A folded drone arm must rest quietly in its plastic clip and stay there while the machine is carried. You are designing the soft insert between them. There are four in each drone, 12,000 a year.

Measure from the axis of the arm, a smooth 50 mm carbon tube. The clip's seat is a U, open on one side. Its bottom lies 27.5 mm from the axis with the same radius, and its sides stand 27.7 mm from the axis at a point 9 mm beyond it toward the opening. Along the tube the seat is about 26 mm long, with both ends skewed by 16° as seen from the opening. The insert is glued in. The tube enters and leaves through the opening by hand, and stops against the bottom. Sun, rain and dust are normal.

Carbon tube on hard plastic would rattle and wear, so the insert is rubber: EPDM, for sun and rain. Its section is constant, so it is pressed in a mould that draws along the tube's axis. It is 16 mm long. Its ends are square, so at the mouth one corner of each side stands about 3 to 4 mm out of the skewed seat, and the clip backs each bead over only 12 to 13 mm.

The inside is a 50 mm bore, and at the bottom 2.5 mm of rubber fills the gap to the seat. The sides run 9 mm past the tube's axis, and that is what holds the arm. There the mouth narrows to about 48 mm, so two beads each give way by 1 mm as the tube snaps through.

Beyond the beads the mouth widens again to guide the tube in. How hard a jolt the beads resist has to be tried on the first pieces.

The part in build123d (millimetres):

```python
"""Clip liner. A rubber profile whose two beads hold the folded tube."""

import math
from build123d import *

TUBE_D = 50
LINER_T = 2.5


def outline(corners, plane=Plane.XY):
    """A face through corners (u, v) or (u, v, radius)."""
    spots, edges, ends = [Vector(c[0], c[1]) for c in corners], [], []
    for k, (corner, p) in enumerate(zip(corners, spots)):
        a, b = (spots[k - 1] - p).normalized(), (spots[(k + 1) % len(spots)] - p).normalized()
        r, half = corner[2] if len(corner) > 2 else 0, math.radians(a.get_angle(b)) / 2
        ends.append((p + a * r / math.tan(half), p + (a + b).normalized() * (r / math.sin(half) - r), p + b * r / math.tan(half)) if r else (p, None, p))
    for k, (start, middle, end) in enumerate(ends):
        if (start - ends[k - 1][2]).length > 1e-6:
            edges.append(Edge.make_line(ends[k - 1][2], start))
        if middle is not None:
            edges.append(Edge.make_three_point_arc(start, middle, end))
    return plane.location * Face(Wire(edges))


def both(half):
    """A half outline and its mirror image about the u axis."""
    return [*half, *[(c[0], -c[1], *c[2:]) for c in reversed(half)]]


def prism(corners, start, end, plane=Plane.XY, mode=Mode.ADD):
    extrude(outline(corners, plane.offset(start)), end - start, dir=plane.z_dir, mode=mode)


def rods(spots, d, start, end, plane=Plane.XY, mode=Mode.ADD):
    add([Solid.make_cylinder(d / 2, end - start, Plane(plane.from_local_coords((u, v, start)), plane.x_dir, plane.z_dir)) for u, v in spots], mode=mode)


def holes(spots, d, start, end, plane=Plane.XY):
    rods(spots, d, start, end, plane, Mode.SUBTRACT)


ORIGIN = [(0, 0)]
CLIP_BORE = TUBE_D / 2 + LINER_T

r = TUBE_D / 2
with BuildPart() as part:
    prism(both([(9, CLIP_BORE + 0.2), (-CLIP_BORE, CLIP_BORE - 0.5, CLIP_BORE)]), -8, 8)
    holes(ORIGIN, TUBE_D, -8, 8)
    prism(both([(0, r - 3), (10, r - 0.2)]), -8, 8, mode=Mode.SUBTRACT)

result = part.part
```
